- Backs up a robot's thin deck where people strike the stop button and plug in an arm.
- Datum: the arm socket's axis; x across, y towards the rear.
- Stop button at (52, 9), head 27 mm across. Arm socket at (0, 0), flange 22 mm across. Both have M16 × 1 barrels, 20 mm long below the flange, and 3 mm nuts under the deck. They are bedded in a sealant that stays soft.
- The deck is flat sheet, 1.5 mm thick, with a 16.3 mm hole for each.
- Room: a key switch's rim begins at y 29.5, and a mast's foot at x 100.5.
- Rain, grit, gloved hands and knocks from rubble.
- One per robot, 20 a year.

A blow on the stop button bends the deck's 1.5 mm sheet. A 4 mm plate on top is (4 / 1.5)³ = 19 times as stiff in bending, and it spreads the push over 112 × 48 mm of deck. Thickening the whole deck would add far more weight.

The plate needs no screws of its own. The two fittings pass through 16.3 mm holes in plate and deck, and their nuts clamp both sheets. Being two, they also stop the plate from turning. Plate, deck and nut use 8.5 mm of the 20 mm barrel. Rain could creep under the plate to the deck's holes, so the sealant must go between plate and deck as well as under the flanges.

The rear edge, at y 24, leaves 5.5 mm to the key switch. The part is flat, so it is laser-cut from 5052 sheet, tumbled to break the edges and anodised. Its corners have a 3 mm radius, which is kinder to gloves.

CAD program (CadQuery, mm):

```python
"""Switch panel.

The origin is the middle of the underside, 28 mm in x from the arm socket's axis; z points up.
The places ending in _AT are measured from the robot's middle.
"""

import cadquery as cq

SWITCH_PANEL, SWITCH_PANEL_AT = (112, 48, 4), (28, 157)
STOP_AT = (52, 166)
ARM_SOCKET_AT = (0, 157)
PANEL_THREAD = 16


def make_switch_panel():
    return (
        cq.Workplane("XY")
        .box(*SWITCH_PANEL, centered=(True, True, False))
        .edges("|Z")
        .fillet(3)
        .cut(
            cq.Workplane("XY")
            .pushPoints([(x - SWITCH_PANEL_AT[0], y - SWITCH_PANEL_AT[1]) for x, y in (STOP_AT, ARM_SOCKET_AT)])
            .circle((PANEL_THREAD + 0.3) / 2)
            .extrude(SWITCH_PANEL[2])
        )
    )


result = make_switch_panel()
```
